- Stiffens the corner between two welded plates in the arm of a gamma camera.
- Datum: x from the arm's right face, y to the rear from its turning axis.
- Side plate: inner face at x -20. Spine plate: 15 thick, rear face at y 29, from x -20 to -300.
- The spine carries two detector heads on its front. Each pulls with 1.9 kN at x -167, square to the plate when the arm lies level.
- The stiffeners stand 240 apart in each half of the arm.
- A plastic shell behind leaves room to y 104.
- Up to four cables, 7 mm thick, must pass at x -85, y 56, in a rubber grommet for a 30 mm hole.
- 160 a year.

The spine is a cantilever plate, and a 15 mm plate bends easily. A 240 mm strip of it has a second moment of 67,500 mm⁴. A rib 10 thick and 66 deep raises that to about 1.2 million at the root, eighteen times as much.

The bending moment falls to nothing toward the free edge, so the rib tapers: 66 mm deep at the side plate, 15 mm at x -290. Its rear corner lies at y 95 and stays 9 mm clear of the shell.

It is laser-cut from 10 mm S235 and welded to both plates. The blunt 15 mm end gives the weld something to finish on, where a sharp tip would burn away.

The 30 mm cable hole leaves about 12 mm of steel on either side. All the ribs have it, so there is one blank and no way to mix them up.

CAD program (build123d, mm):

```python
"""Gusset."""

from build123d import *

HERE = Location()
CUT = Mode.SUBTRACT
FOOTED = (Align.CENTER, Align.CENTER, Align.MIN)


def both(size, middle=0):
    return middle - size, middle + size


SIDE_T = 20
SPINE_Y0 = 14
SPINE_T = 15
SPINE_X0 = -300
GUSSET_T = 10
GUSSET_Y = 95
SPINE_Y1 = SPINE_Y0 + SPINE_T
GUSSET_HOLE, GUSSET_WAY = 30, (-85, SPINE_Y1 + 27)


def rod(d, z0, z1, places=(HERE,), mode=Mode.ADD):
    with Locations(*[place * Pos(0, 0, min(z0, z1)) for place in places]):
        Cylinder(d / 2, abs(z1 - z0), align=FOOTED, mode=mode)


def bore(d, z0, z1, places=(HERE,)):
    rod(d, z0, z1, places, CUT)


def outline(corners, plane=Plane.XY):
    """A polygon through (u, v) or (u, v, radius)."""
    with BuildSketch() as sketch:
        with BuildLine():
            Polyline(*[c[:2] for c in corners], close=True)
        make_face()
        for u, v, radius in (c for c in corners if len(c) == 3):
            fillet(sketch.vertices().sort_by_distance((u, v, 0))[0], radius)
    return plane * sketch.sketch


with BuildPart() as gusset:
    extrude(outline([(SPINE_X0 + 10, SPINE_Y1), (-SIDE_T, SPINE_Y1), (-SIDE_T, GUSSET_Y), (SPINE_X0 + 10, SPINE_Y1 + 15)]), amount=GUSSET_T / 2, both=True)
    bore(GUSSET_HOLE, *both(GUSSET_T), [Pos(*GUSSET_WAY)])

result = gusset.part
```
